A pull cylinder on a robot needs its rod end closed, sealed and guided. The oil swings up to 339 bar and a disc bursts at 400. The rod is 40 mm, chromed, and moves about 250 mm in dusty air.

The steel tube, measured inward from its end face: thread M65 x 1.5 for 16 mm, a relief to 22, then a smooth bore of 62. Two 8 mm oil ports enter this bore, centred 38 mm in. The piston comes as near as 38 mm. A ring nut of 95 mm outside diameter sits on the tube's outer M76 thread, its face 2 mm behind the tube's end. Neither nut nor closure may work loose.

Use a rod seal 40 x 48 x 5.8, a wiper 40 x 48 x 3.8, and an O-ring of 3 mm cord with a 1.5 mm back-up ring toward the tube. Outside the tube there is room. 1,500 a year.

At 400 bar the oil pushes on the ring between 62 and 40 mm: 1,762 mm² x 40 MPa = 70 kN. The head, 95 mm across and 14 thick, is therefore tightened against the tube's end with at least 75 kN, so the joint stays closed. Twelve millimetres of full thread carry that at about 42 MPa in shear.

Ductile iron makes a good plain guide for a chromed rod. It is turned from continuous-cast bar, with thread and grooves in one chucking, so that seals and rod share one axis.

The body reaches 32 mm into the tube, 6 short of the piston and 2 short of the oil ports' edges. The O-ring groove lies at its inner end, in the smooth bore past the thread. Rod seal and wiper follow each other in the 40.1 mm bore. For the last 2 mm, outside the wiper, it opens to 43 mm: at 40.1 its 0.05 mm gap would catch the scraped-off dust and score the chrome. A shoulder of 2.5 mm still holds the wiper.

Four 8 mm holes take a pin spanner. An M6 set screw through the head presses on the ring nut and locks both.

CAD program (CadQuery, mm):

```python
"""Gland. z runs outward from its inner end; the tube's end face lies at z = 32."""

import math
import cadquery as cq

DRILL_POINT = 140
MOUTH_BORE = 62
GLAND_THREAD = 65
GLAND_THREAD_LENGTH = 16
GLAND_LENGTH = 32
GLAND_HEAD = 14
GLAND_D = 95
GLAND_LOCK = (42.5, 45, 6)  # radius, angle, diameter
PRESSURE_GROOVE = (5.5, 2.4)
GLAND_GROOVE = 3
ROD_GROOVES = ((30, 36), (40, 44))  # for the seal and the wiper
WIPER_MOUTH = 43  # the bore outside the wiper, wide enough to let the scraped-off dust out
GLAND_HOLES = (78, 4, 8, 8)  # circle, count, diameter, depth; for a pin spanner
ROD_D = 40


def gland_profile(edge=0.5):
    """From its inner end: O-ring groove, thread and head outside, and the grooves of wiper and rod seal inside."""
    r, nose, thread, (width, depth) = (ROD_D + 0.1) / 2, (MOUTH_BORE - 0.1) / 2, GLAND_LENGTH - GLAND_THREAD_LENGTH, PRESSURE_GROOVE
    groove, top = MOUTH_BORE / 2 - depth, GLAND_LENGTH + GLAND_HEAD
    outside = [
        (r, 0), (nose - edge, 0), (nose, edge),
        (nose, GLAND_GROOVE), (groove, GLAND_GROOVE),
        (groove, GLAND_GROOVE + width), (nose, GLAND_GROOVE + width),
        (nose, thread), (GLAND_THREAD / 2, thread),
        (GLAND_THREAD / 2, GLAND_LENGTH - 4), (GLAND_THREAD / 2 - 1.5, GLAND_LENGTH - 4),
        (GLAND_THREAD / 2 - 1.5, GLAND_LENGTH), (GLAND_D / 2, GLAND_LENGTH),
        (GLAND_D / 2, top - edge), (GLAND_D / 2 - edge, top),
    ]
    grooves = [corner for start, end in ROD_GROOVES[::-1] for corner in ((r, end), (r + 4, end), (r + 4, start), (r, start))]
    return [*outside, (WIPER_MOUTH / 2, top), (WIPER_MOUTH / 2, ROD_GROOVES[-1][1]), *grooves[1:]]


body = cq.Workplane("XZ").polyline(gland_profile()).close().revolve(360, (0, 0), (0, 1))

# A blind hole ends in the drill's point
circle, count, d, depth = GLAND_HOLES
point = d / 2 / math.tan(math.radians(DRILL_POINT / 2))
drill = (
    cq.Workplane("XZ")
    .polyline([(0, 0), (d / 2, 0), (d / 2, -depth), (0, -depth - point)])
    .close()
    .revolve(360, (0, 0), (0, 1))
    .val()
)
body = (
    body.faces(">Z").workplane(origin=(0, 0, 0))
    .polarArray(circle / 2, 0, 360, count)
    .cutEach(lambda loc: drill.moved(loc), True)
)

lock_radius, lock_angle, lock_d = GLAND_LOCK
result = (
    body.faces(">Z").workplane(origin=(0, 0, 0))
    .polarArray(lock_radius, lock_angle, 360, 1)
    .hole(lock_d, GLAND_HEAD)
)
```
